An operator pushes oiled steel blanks, 0.8 mm thick and about 5 kg, over rollers on the side gauges of a draw die, ten a minute, until each blank drops between the gauges. Each roller runs beside a flat upright on a fixed bush 15.94 mm in diameter, which reaches 23.3 mm from the upright to a 22 mm head 3 mm thick, followed by a screw head 16 mm across and 10 mm high. Measured from the axle, the upright's top is 20 mm up, the neighbouring feed rails carry the blank 28 mm up, and the plane past which the blank's edge must fall is 28 mm in front; 40 rollers are needed a year.

Both distances from the axle set the diameter. At 56 mm the roller's top is level with the feed rails and 8 mm above the upright, and its front just reaches the plane where the blank drops.

The bore is 16 mm, for 0.06 mm of play on the bush, and 23 mm long, for 0.3 mm of end play. A recess 24 mm wide and 12 mm deep takes the bush's head and most of the screw's, which then stands out by about 1 mm instead of 13. That recess would leave only 16 mm of bearing in the 28 mm wide rim, so a hub 7 mm long on the other side brings it to 23. The 26 mm hub also rubs on the upright in place of the whole rim.

Even a whole blank on one roller presses on the bush with an average of only 49 / (16 x 23) = 0.13 MPa. C45 bar, turned, reamed and blackened, resists nicks from sheet edges better than mild steel. The rim has 2 mm chamfers.

The model, in CadQuery:

```python
"""Gauge roller."""

import cadquery as cq

WHEEL_D, WHEEL_W, HUB_D, HUB_L, WHEEL_SINK = 56, 28, 26, 7, 12
WHEEL_BORE = 16
WHEEL_CUP = 24

hub = cq.Workplane("XY").circle(HUB_D / 2).extrude(HUB_L).faces("<Z").edges().chamfer(0.5)

wheel = (
    cq.Workplane("XY", origin=(0, 0, HUB_L))
    .circle(WHEEL_D / 2)
    .extrude(WHEEL_W)
    .edges("%CIRCLE")
    .chamfer(2)
    .union(hub)
    .faces(">Z")
    .workplane(origin=(0, 0, 0))
    .cboreHole(WHEEL_BORE, WHEEL_CUP, WHEEL_SINK)
)

result = wheel
```
